Inside a fan module's sleeve, a frame holds a shielding honeycomb in front of two fans and takes the fans' forward push. Datum: the middle of the sleeve's section, y back from the module's front, in mm.
- Sleeve inside: 84.7 x 43.5. A conductive gasket, 3 wide and 1.6 thick, goes round the frame and should be squeezed to 1.15. Its ends leave the upper corner at x -41 free for four lamp wires, each 0.8 thick.
- Honeycomb: 6.35 thick, bonded in with conductive epoxy.
- Rubber beads of radius 19.6 round x ±20.5 press on the frame at y 30, with 50 N in all.
- Stops at y 22: side lips from x ±40.3 outward, z ±7.5; top tabs 7.4 wide at x ±33.7, down to z 19.8.
- A latch arm ends above at y 20.4, x ±8, with its underside at z 20.9. The frame must limit its sinking to under 0.5, against about 20 N.
- The frame is lowered in, then slid forward by 4.
- Annual quantity: 40,000.

A shallow pan does it: its back takes the beads, and its rim rests on the stops. It is 8 deep, which spans y 30 to 22 and leaves room for the honeycomb inside. Its outside is 82.4 x 41.2, so the gasket has its 1.15 all round.

I stamp it from 0.46 stainless steel 304, which needs no coating and so stays conductive at its cut edges too. The corners are left open by 2 mm, so the four flanges fold without drawing the metal, and the lamp wires pass through one of them. A gap of 4.5 in one end flange lets the die's strip carry the part.

The two bores are 37.5 across. Their edges lie 0.85 inside the beads' crests, so the rubber lands on flat metal.

A ledge 16 wide runs 2.5 forward from the top flange. It reaches 0.9 under the latch arm with a gap of 0.35, enough to slide in. Two tongues at the sides rest on top of the lips and hold the frame at its height.

The model, in OpenSCAD:

```openscad
// Vent frame. A pan: the fans' rubber beads bear on its back, and its rim on the side lips and top tabs.
//
// z = 0 is the back, at y 30 in the sleeve; here z runs forward and y up.

$fn = 96;

WIDTH = 88;
HEIGHT = 45;
T = 0.76;  // the sleeve's sheet; the frame's own is FRAME_T
PLAY = 0.15;  // a side, between sheets that nest
INNER = WIDTH / 2 - 2 * T - PLAY;
MID = HEIGHT / 2;
STOP_Y = 22;
STOP_Z = [15, 30];
LEDGE_W = 16;
LEDGE_Y = 19.5;  // the ledge under the latch arm's rear edge, which limits its sinking
ROOM_H = HEIGHT - 2 * T;
GASKET_GAP = 1.15;
FRAME_W = 2 * (INNER - GASKET_GAP);
FRAME_H = ROOM_H - 2 * GASKET_GAP;
FRAME_T = 0.46;
FRAME_L = 8;
FRAME_BORE = 37.5;
CORNER = 2;
CARRIER_Y = -13;  // where the strip carries the frame
CARRIER_GAP = 4.5;
FAN_X = 20.5;
FANS = [[-FAN_X, 0], [FAN_X, 0]];

x = FRAME_W / 2;
y = FRAME_H / 2;
m = FRAME_T / 2;
eps = 0.01;

// A profile whose two bottom corners are rounded.
module rounded(width, r) {
    hull() {
        for (side = [-1, 1])
            translate([side * (width / 2 - r), r]) circle(r);
        translate([-width / 2, r]) square([width, FRAME_L - r]);
    }
}

// Bent sheet along y: a floor and two walls.
module channel(width, length) {
    rotate([90, 0, 0])
        linear_extrude(length, center = true)
            difference() {
                rounded(width, 2 * FRAME_T);
                translate([0, FRAME_T]) rounded(width - 2 * FRAME_T, FRAME_T);
            }
}

// A tab that stands on the rim, rooted in the wall below it.
module tab(size) {
    translate([0, 0, FRAME_L - eps])
        linear_extrude(STOP_Y - LEDGE_Y + eps)
            square(size, center = true);
}

difference() {
    union() {
        channel(FRAME_W, FRAME_H - 2 * CORNER);
        rotate([0, 0, 90]) channel(FRAME_H, FRAME_W - 2 * CORNER);

        // the latch's ledge, and two tongues that rest on the lips
        translate([0, y - m, 0]) tab([LEDGE_W, FRAME_T]);
        for (tongue_x = [m - x, x - m])
            translate([tongue_x, STOP_Z[1] - MID + 2, 0]) tab([FRAME_T, 4]);
    }

    // bores
    for (fan = FANS)
        translate([fan[0], fan[1], -eps])
            cylinder(h = FRAME_L + 2 * eps, d = FRAME_BORE, $fn = 192);

    // gap
    translate([x, CARRIER_Y, FRAME_L / 2])
        cube([2.4, CARRIER_GAP, FRAME_L + 2 * eps], center = true);
}
```
